The plate hangs a camera ball under the chin of an unmanned helicopter, ahead of the shelf that carries the battery.

- Datum: the ball's vertical axis; y runs aft.
- Ball: a neck 206 mm across, whose flat top has four M6 threads on a 110 mm square. It is screwed on from above.
- Shelf: 2 mm sheet whose front edge lies at about y = 170. The plate goes against its underside.
- Battery, on top of the shelf: four M6 threads at x = ±120, y = 195 and 345. Their screws come from below and can pass through the plate.
- Load: an empty ball of about 3 kg at 2.5 g, so 75 N. The ball should not nod visibly.
- Inside a cowl that is open underneath, with some spray and engine vibration.
- Yearly need: 20.

The ball hangs 195 mm ahead of the first fixed screws, so this is a short cantilever and stiffness sets its thickness. With 6 mm of aluminium and a mean width of 250 mm, 75 N bends it by about 0.6 mm. At 3 mm that would be eight times as much.

Using the battery's own four screws saves a second set of holes in the thin shelf, and clamps shelf and plate together over a wide base. The outline follows the load: 170 mm wide at the front, 280 mm where it meets the shelf.

It is milled from 7075 plate, with 20 mm corners that a stout cutter can follow, and anodised against the spray. A window between the battery screws takes out weight where little load passes. There is also a 100 mm opening on the ball's axis. All eight screw holes are 6.6 mm.

The model, in build123d:

```python
"""Turret plate."""

from build123d import *

Z = Vector(0, 0, 1)
ON_BASE, UNDER_TOP = (Align.CENTER, Align.CENTER, Align.MIN), (Align.CENTER, Align.CENTER, Align.MAX)
CLEAR = {3: 3.4, 4: 4.5, 5: 5.5, 6: 6.6, 8: 9, 10: 11}


def at(point, way=Z, x=None):
    """A place whose z points along way."""
    return Plane(Vector(point), x_dir=x, z_dir=way).location


def corners(w, l, z=0, way=Z):
    return [at((i * w / 2, j * l / 2, z), way) for i in (-1, 1) for j in (-1, 1)]


def lifted(places, by, frame=Location()):
    return [frame * p * Pos(0, 0, by) for p in places]


def drill(places, d, depth, above=0):
    with Locations(*lifted(places, above)):
        Cylinder(d / 2, depth + above, align=UNDER_TOP, mode=Mode.SUBTRACT)


def rod(d, z0, z1, place=Location(), mode=Mode.ADD):
    with Locations(place * Pos(0, 0, z0)):
        Cylinder(d / 2, z1 - z0, align=ON_BASE, mode=mode)


def outline(points, radius=0):
    with BuildSketch() as sketch:
        with BuildLine():
            FilletPolyline(*points, radius=radius, close=True) if radius else Polyline(*points, close=True)
        make_face()
    return sketch.sketch


def slab(points, z0, z1, radius=0, plane=Plane.XY, mode=Mode.ADD):
    """A polygon with round corners, extruded from z0 to z1 over its plane."""
    extrude(plane.offset(z0).location * outline(points, radius), z1 - z0, dir=plane.z_dir, mode=mode)


def oblong(x0, x1, y0, y1):
    return [(x0, y0), (x1, y0), (x1, y1), (x0, y1)]


CHANNELS = {"Nose frame": ((-1150, 598), 90, 188, 2, 2), "Shelf": ((-1455, 790), 0, 735, 2, 5), "Front frame": ((-680, 660), 90, 630, 1.5, 4),
            "Tank floor": ((-665, 602), 0, 692, 2, 4), "Middle frame": ((-670, 1228), 6, 350, 2, 3), "Firewall": ((60, 602), 90, 686, 0.5, 4)}
UNITS = {"Battery": ("Shelf", (0, 90), (260, 170, 170), 6, 13400, "sealed lead-acid aircraft battery 24 V 14 Ah"),
         "Flight computer": ("Shelf", (115, 385), (180, 140, 90), 5, 2800, "flight control computer 28 V 30 W, RS422"),
         "Inertial unit": ("Shelf", (-115, 385), (130, 120, 100), 5, 2200, "inertial and satellite navigation unit 28 V 18 W"),
         "Radio": ("Shelf", (115, 590), (170, 120, 60), 5, 1800, "C-band and UHF data link 28 V 60 W"),
         "Starter contactor": ("Shelf", (0, 240), (110, 60, 55), 5, 450, "starter contactor 28 V with 150 A fuse"),
         "Oil cooler": ("Middle frame", (-87, 62), (150, 96, 320), 5, 2300, "two-circuit oil cooler 150 x 250 with two shrouded fans 28 V 30 W"),
         "Intercooler": ("Middle frame", (77, 62), (170, 96, 320), 5, 2500, "charge air cooler 170 x 250 with two shrouded fans 28 V 30 W"),
         "Gear oil pump": ("Middle frame", (135, 230), (60, 130, 50), 5, 800, "electric oil pump 28 V 30 W, 4 l/min"),
         "Servo controller": ("Deck", (0, -250), (220, 100, 90), 5, 2600, "six-channel brushless servo controller with two supply inputs 28 V 15 A"),
         "Engine controller": ("Deck", (150, 440), (110, 150, 45), 5, 900, "two-lane engine management unit 28 V 40 W"),
         "Oil tank": ("Right beam", (-137, 865), (150, 260, 95), 5, 1700, "dry sump oil tank 3 l"),
         "Coolant tank": ("Left beam", (45, 1165), (80, 150, 70), 5, 350, "coolant expansion tank 0.7 l with 1.2 bar pressure cap"),
         "Fuel valve": ("Belly tray", (0, -222), (50, 60, 48), 5, 300, "latching electric fuel shut-off valve 28 V 10 W"),
         "Left fuel pump": ("Belly tray", (90, -110), (60, 130, 50), 5, 700, "electric fuel pump 28 V 50 W"),
         "Right fuel pump": ("Belly tray", (-90, -110), (60, 130, 50), 5, 700, "electric fuel pump 28 V 50 W")}
BALL_AT = Vector(0, -1635, 503)
TURRET_PLATE_T, TURRET_BOLTS = 6, 110


def unit_feet(name):
    _, (x, y), (w, l, _), *_ = UNITS[name]
    return lifted(corners(w - 20, l - 20, 0, -Z), 0, Pos(x, y, 0))


feet = lifted(unit_feet("Battery"), 0, Pos(0, CHANNELS["Shelf"][0][0] - BALL_AT.Y, 0))
with BuildPart() as part:
    slab([(-85, -95), (85, -95), (140, 170), (140, 365), (-140, 365), (-140, 170)], 0, TURRET_PLATE_T, 20)
    slab(oblong(-95, 95, 210, 335), 0, TURRET_PLATE_T, 20, mode=Mode.SUBTRACT)
    rod(100, 0, TURRET_PLATE_T, mode=Mode.SUBTRACT)
    drill(corners(TURRET_BOLTS, TURRET_BOLTS, 0, -Z) + feet, CLEAR[6], TURRET_PLATE_T)

result = part.part
```
